Two of the four rotors on a 39 g indoor racing quadcopter turn anticlockwise, seen from above. This is their propeller.

- Shaft: 1.0 mm plain steel, standing 4.5 mm above the motor cap's flat 2.8 mm seat. The seat is the datum.
- The propeller must hold on the shaft by itself, yet come off by hand tool for replacement.
- Swept diameter 31 mm; a guard stands at about 16.4 mm radius.
- Thrust: at least 24.4 g at full throttle. The motor gives 1.7 mN m at peak and about 50,000 rpm under load.
- It strikes walls and furniture often, and should bend sooner than snap.
- Low mass, for quick changes of speed.
- 20,000 a year.

Four blades put enough area into a 31 mm disc. I estimate 30 g at 50,000 rpm for 1.3 mN m, inside the motor's peak but still to be tested. The blades are widest, 5 mm, at 9 mm radius, and flatten from about 38° at the hub to 19° at the tip.

Nylon (PA6) fills thin sections and bends in a strike, so the blades are moulded 0.6 mm thick, with a round nose and a 0.2 mm trailing edge. A blade weighs about 0.04 g. At full speed it pulls with some 9.7 N on 2.2 mm² of root, only 4.4 MPa.

The hub is 5.7 mm across and cored from below, leaving a tube round the shaft and a 0.65 mm rib to each blade. That keeps the walls even and the mass low.

A plain press fit on 1 mm would need a very exact bore. Instead the bore is 1.02 mm, up to 0.07 mm wider, and three small crush ribs grip the shaft with 0.10 to 0.03 mm of interference.

The part in CadQuery (millimetres):

```python
"""Propeller CCW."""

import math
import cadquery as cq

DRAFT = 1
HUB_D, HUB_H, HUB_BORE, BLADES = 5.7, 4.7, 1.02, 4
HUB_TUBE_D, HUB_WALL = 2.3, 0.65  # cored from below: a tube round the shaft, and a rib to each blade
CRUSH_RIBS, CRUSH_D, CRUSH = 3, 0.2, 0.06  # they alone grip the shaft: 0.1 into its diameter, and 0.03 in the widest bore
BLADE_ROWS = [(2.1, 3.2, 2.6, 2.2, 0), (4.2, 4, 2.8, 2.2, 0.15), (6.5, 4.8, 2.8, 2.25, 0.4), (9, 5, 2.5, 2.35, 0.5), (12, 4.5, 1.85, 2.45, 0.35),
              (15.4, 3.7, 1.25, 2.55, 0)]
BLADE_T, BLADE_CAMBER = 0.6, 0.06
BLADE_NOSE, BLADE_TAIL, BLADE_EDGE = 0.7, 1.2, 0.2  # lengths of the round nose and of the taper to the trailing edge, and that edge's thickness


def faired(rows, count):
    """Rows at even steps, on curves that pass through the given ones and never overshoot them."""
    steps = [math.dist(a, b) for a, b in zip(rows, rows[1:])]
    rates = [[(v - u) / h for u, v in zip(a, b)] for a, b, h in zip(rows, rows[1:], steps)]
    inner = ([2 * p * q / (p + q) if p * q > 0 else 0 for p, q in zip(a, b)] for a, b in zip(rates, rates[1:]))
    slopes, run, out = [rates[0], *inner, rates[-1]], [sum(steps[:i]) for i in range(len(rows))], []
    for i in range(count):
        s = run[-1] * i / (count - 1)
        k = min(sum(start <= s for start in run), len(steps)) - 1
        t, h = (s - run[k]) / steps[k], steps[k]
        out.append([(1 + 2 * t) * (1 - t) ** 2 * a + t * (1 - t) ** 2 * h * p + t * t * (3 - 2 * t) * b + t * t * (t - 1) * h * q
                    for a, b, p, q in zip(rows[k], rows[k + 1], slopes[k], slopes[k + 1])])
    return out


def blade_line(row, share, lift=0):
    """A point of a blade section's mean line; share runs from -1 at the trailing edge to 1 at the leading edge."""
    radius, width, rise, height, lead = row
    return radius, lead + share * width / 2, height + share * rise / 2 + BLADE_CAMBER * math.hypot(width, rise) * (1 - share ** 2) + lift


def blade_thickness(behind, chord):
    """At that distance behind the leading edge."""
    nose, tail = max(1 - behind / BLADE_NOSE, 0), max(1 - (chord - behind) / BLADE_TAIL, 0)
    return BLADE_T * math.sqrt(1 - nose ** 2) - (BLADE_T - BLADE_EDGE) * tail ** 2


def blade_section(row):
    """A thin cambered aerofoil: a round nose, and a taper to the trailing edge."""
    chord = math.hypot(row[1], row[2])
    shares = [math.cos(math.radians(angle)) for angle in range(0, 181, 12)]
    lifts = [blade_thickness(chord * (1 - s) / 2, chord) / 2 * chord / row[1] for s in shares]
    skins = [[cq.Vector(*blade_line(row, s, side * lift)) for s, lift in zip(shares, lifts)] for side in (1, -1)]
    parting = cq.Vector(*blade_line(row, -1 - BLADE_EDGE / 2 / row[1]))
    edges = []
    for skin in skins:
        edges.append(cq.Edge.makeSpline(skin, parameters=[float(i) for i in range(len(shares))]))
        edges.append(cq.Edge.makeLine(skin[-1], parting))
    return cq.Wire.assembleEdges(edges)


def hub_pockets():
    profile = (
        cq.Sketch()
        .circle(HUB_D / 2 - HUB_WALL)
        .circle(HUB_TUBE_D / 2, mode="s")
        .rect(2 * HUB_D, HUB_WALL, mode="s")
        .rect(HUB_WALL, 2 * HUB_D, mode="s")
    )
    return cq.Workplane("XY").placeSketch(profile).extrude(HUB_H - HUB_WALL, taper=DRAFT / 2)


def hub_bore():
    """The bore for the 1 mm shaft, with its lead-in and crush ribs."""
    radius = HUB_BORE / 2
    ribs = (
        cq.Workplane("XY", origin=(0, 0, 0.5))
        .polarArray(radius - CRUSH + CRUSH_D / 2, 0, 360, CRUSH_RIBS)
        .circle(CRUSH_D / 2)
        .extrude(HUB_H)
    )
    return (
        cq.Workplane("XZ")
        .polyline([(0, 0), (radius + 0.15, 0), (radius, 0.3), (radius, HUB_H), (0, HUB_H)])
        .close()
        .revolve(360, (0, 0, 0), (0, 1, 0))
        .cut(ribs)
    )


def make_propeller_ccw():
    blade = cq.Workplane(obj=cq.Solid.makeLoft([blade_section(row) for row in faired(BLADE_ROWS, 9)]))
    propeller = (
        cq.Workplane("XZ")
        .polyline([(0, 0), (HUB_D / 2, 0), (HUB_D / 2, 2.9), (HUB_D / 2 - 0.08, HUB_H), (0, HUB_H)])
        .close()
        .revolve(360, (0, 0, 0), (0, 1, 0))
        .edges(">Z")
        .fillet(0.5)
    )
    for k in range(BLADES):
        propeller = propeller.union(blade.rotate((0, 0, 0), (0, 0, 1), 360 / BLADES * k))
    return propeller.cut(hub_pockets()).cut(hub_bore())


result = make_propeller_ccw()
```
